Two pins carry a swinging spring unit between the brackets of a robot's turret. They are alike, so 600 a year.

All depths count inward from the bracket's outer face, a machined boss 134 mm across with eight M8 threads on an 88 mm circle. The bracket's bore is 40.04 mm and 46 mm long. Beyond it, from 52 to 72 mm, sits a drawn-cup needle bearing for a 40 mm shaft. It has no inner ring, and its pocket ends at 72 mm. The unit's own boss starts at 49 mm, which leaves 3 mm to the bracket on each side, and the bearings don't hold the unit sideways.

Each pin carries up to 12.7 kN across its axis while the unit swings through about 40°, several times a minute. The pin is pushed in from outside, last of all, and must come out the same way. It may neither turn nor creep.

Since the bearing has no inner ring, its needles roll on the pin itself. That settles the material: 16MnCr5, turned, then case-hardened and ground to 40 mm. Grinding can't produce a sharp corner under the head, and a radius left there would hold the head off the bracket, since the bore leaves only 0.02 mm around the pin. So a relief groove runs against the head, 2.5 mm wide and 0.3 mm deep. It is turned before hardening, with a corner radius of 0.3 mm at most, which stays below the ground surface.

The pin is 71 mm long. It crosses the bearing and stops 1 mm before the pocket's end, so the head seats on the bracket before the tip touches. In service the unit can drift that 1 mm sideways, and then the pocket's end rubs on the tip. The springs don't press there, only side forces do; the tip is greased before it goes in.

Bending is mild. The bearing's middle is 16 mm from the bracket's inner end, so 12.7 kN × 16 mm = 203 N m, and 203,000 / 6,283 mm³ = 32 MPa.

The head is 108 mm across and 8 mm thick, with eight 9 mm holes on 88 mm. Its screws stop the pin from turning or creeping, while the load goes straight into the bore. The head stays within the boss, and screw heads of 13 mm stay within its edge. A raised centre, 56 mm across and 4 mm high, finishes the outside.

With a plain head, a pin that sticks couldn't be drawn out: the head lies flat on a wider boss and leaves no edge to pull by. So two M8 threads go through the head, opposite each other on the 88 mm circle and midway between screw holes, where the boss has no threads of its own. They are masked while the pin is carburised, which keeps them free of the hardened case. With the unit off load, two M8 × 20 screws then push the head 12 mm off the boss, which makes room for levers.

The model, in CadQuery:

```python
"""Trunnion pin.

The bracket's outer face is z = 0 and z points outward, so depths into the bracket are negative here.
"""

import cadquery as cq

CLEAR = {3: 3.4, 4: 4.5, 5: 5.5, 6: 6.6, 8: 9, 10: 11, 12: 13.5, 16: 17.5, 20: 22}
EDGE = 0.5  # lead-in chamfer on turned pieces

BRACKET_IN = 159
BRACKET_OUT = 205
PIN, PIN_SCREWS = 40, (88, 8, 8)  # balancer pins: diameter; circle, count and thread of their screws
SHELL_BOSS = (92, BRACKET_IN - 3)
NEEDLES = (40, 47, 20)  # HK4020-2RS, greased and sealed on both sides
PIN_HEAD = (108, 8)
PIN_RELIEF = (2.5, 0.3)  # groove against the head, where the grinding wheel runs out: width, depth; its corner radius is 0.3 at most

start = -(BRACKET_OUT - SHELL_BOSS[1] + NEEDLES[2] + 2)
end = PIN_HEAD[1] + 4
r, head, spigot = PIN / 2, PIN_HEAD[0] / 2, 56 / 2

# The (radius, z) points of the turned outside, with a lead-in on each standing edge
contour = [
    (0, start),
    (r - EDGE, start),
    (r, start + EDGE),
    (r, -PIN_RELIEF[0]),
    (r - PIN_RELIEF[1], -PIN_RELIEF[0]),
    (r - PIN_RELIEF[1], 0),
    (head - EDGE, 0),
    (head, EDGE),
    (head, PIN_HEAD[1] - EDGE),
    (head - EDGE, PIN_HEAD[1]),
    (spigot, PIN_HEAD[1]),
    (spigot, end - EDGE),
    (spigot - EDGE, end),
    (0, end),
]

pin = cq.Workplane("XZ").polyline(contour).close().revolve(360, (0, 0), (0, 1))

pin = (
    pin.copyWorkplane(cq.Workplane("XY", origin=(0, 0, PIN_HEAD[1])))
    .polarArray(PIN_SCREWS[0] / 2, 180 / PIN_SCREWS[1], 360, PIN_SCREWS[1])
    .hole(CLEAR[PIN_SCREWS[2]])
)

# M8 threads for the screws that push the pin out, midway between screw holes; masked while the pin is carburised
result = (
    pin.copyWorkplane(cq.Workplane("XY", origin=(0, 0, PIN_HEAD[1])))
    .pushPoints([(PIN_SCREWS[0] / 2, 0), (-PIN_SCREWS[0] / 2, 0)])
    .hole(8)
)
```
